- Job: stop a rubber seal from being squeezed out between a hydraulic valve cartridge and its bolted cover.
- Seal: rectangular ring, 114 mm outside, lying directly inside this part.
- Outer wall: a 120 H7 bore with a lead-in chamfer at its mouth, just under the cover.
- Height: the cartridge's step is the datum, and the flat cover lies 4.0 mm above it, or up to 4.15 mm with tolerances. No gap may open at the cover.
- Load: 420 bar from inside, through the seal, in repeated cycles.
- Mineral oil, -20 to +80 °C.
- Fitted by hand on site, where nobody will check which way up it lies.
- Quantity: 2,000 a year, with no money for a mould.

PTFE suits the oil and temperature, and yields enough to follow the cover and bore under pressure. With no mould to be paid for, the ring is faced, turned and bored on the end of a sintered tube, then parted off.

It is 4.2 mm thick. The cover therefore pinches it by 0.2 mm in the nominal space and still by 0.05 mm at 4.15 mm, so the seal finds no gap above it.

The bore is 114 mm, to sit against the seal. The outside is 119.95 mm, which drops into the 120 mm bore by hand. Pressure then spreads the ring against the lead-in, which wedges it up to the cover.

The section is a plain rectangle and the ring is uncut, so it works either way up and has no joint for rubber to enter.

The model, in OpenSCAD:

```openscad
// Top backup ring. The same either way up. Pressure lays it against the cavity's lead-in, which wedges it to the cover.

$fn = 180;

UPPER_BORE = 120;
CAVITY_DEPTH = 155;
CAVITY_PLAY = 0.05;  // on diameter, so that the ring drops into the bore
COLLAR_D = UPPER_BORE - CAVITY_PLAY;
COLLAR_TOP = 151;
TOP_SEAL_D = 114;
TOP_BACKUP_NIP = 0.2;  // the cover pinches it in the deepest cavity too
TOP_BACKUP_T = CAVITY_DEPTH - COLLAR_TOP + TOP_BACKUP_NIP;

// The corners of a ring's half section.
function ring_section(bore, outside, height, z = 0) = [
    [bore / 2, z],
    [outside / 2, z],
    [outside / 2, z + height],
    [bore / 2, z + height]
];

rotate_extrude()
    polygon(ring_section(TOP_SEAL_D, COLLAR_D, TOP_BACKUP_T));
```
